Four spray nozzles of a drone hang in line from this piece, at 475 and 950 mm each side of its middle, in holders 25 mm wide whose 9.1 mm hollow spigots enter from below. Brackets on the landing legs hold it at ±222 mm, each with a 4 mm peg from behind, and the legs' distance may vary by half a millimetre. Each nozzle has its own 6 mm hose, which must run protected from grommets for 10 mm holes, underneath at ±152 and ±198 mm, to its spigot. People pull on the outer nozzles with up to 30 N each, spray and rain get everywhere, and 200 are needed a year.

A round tube can be the beam and the hoses' cover at once. I use 25.4 × 0.9 mm aluminium 6061-T6, sawn to 1,925 mm so that it ends flush with the outer holders. Its 23.6 mm bore lets two 6 mm hoses pass side by side.

With 30 N at both outer nozzles, the moment between the brackets is 30 × 0.728 = 21.8 N m. The 10 mm grommet holes are the weak sections, with about 273 mm³ left, so the stress is 80 MPa against a yield of about 276.

The 9.4 mm nozzle holes key the spigots, so all four nozzles point the same way. One peg hole is 4.2 mm and sets the boom's place. The other is 5.5 mm and takes up the legs' tolerance. A 3 mm hole under the middle drains the tube.

The part in CadQuery (millimetres):

```python
"""Boom."""

import cadquery as cq

SIDES = (-1, 1)
TUBE_WALL = 0.9
LEG_X = 222
DRAIN_HOLE = 3
BOOM_D = 25.4
NOZZLE_X = (-950, -475, 475, 950)
ENTRY_X = {"outer": 152, "inner": 198}
ENTRY_HOLE = 10
BOOM_HOLE = 9.4
HANGER_W = 25
BOOM_L = 2 * NOZZLE_X[-1] + HANGER_W
PEG_HOLES = (4.2, 5.5)


def tube(d, wall, start, end, plane):
    return (
        cq.Workplane(plane)
        .workplane(offset=start)
        .circle(d / 2)
        .circle(d / 2 - wall)
        .extrude(end - start)
    )


BOOM_HOLES = [*((x, BOOM_HOLE) for x in NOZZLE_X), *((i * x, ENTRY_HOLE) for x in ENTRY_X.values() for i in SIDES), (0, DRAIN_HOLE)]
BOOM_PEGS = [(i * LEG_X, d) for i, d in zip(SIDES, PEG_HOLES)]

boom = tube(BOOM_D, TUBE_WALL, -BOOM_L / 2, BOOM_L / 2, "YZ")
for x, d in BOOM_HOLES:
    boom = boom.cut(cq.Workplane("XY").center(x, 0).circle(d / 2).extrude(-BOOM_D))
for x, d in BOOM_PEGS:
    boom = boom.cut(cq.Workplane("XZ").center(x, 0).circle(d / 2).extrude(-BOOM_D))

result = boom
```
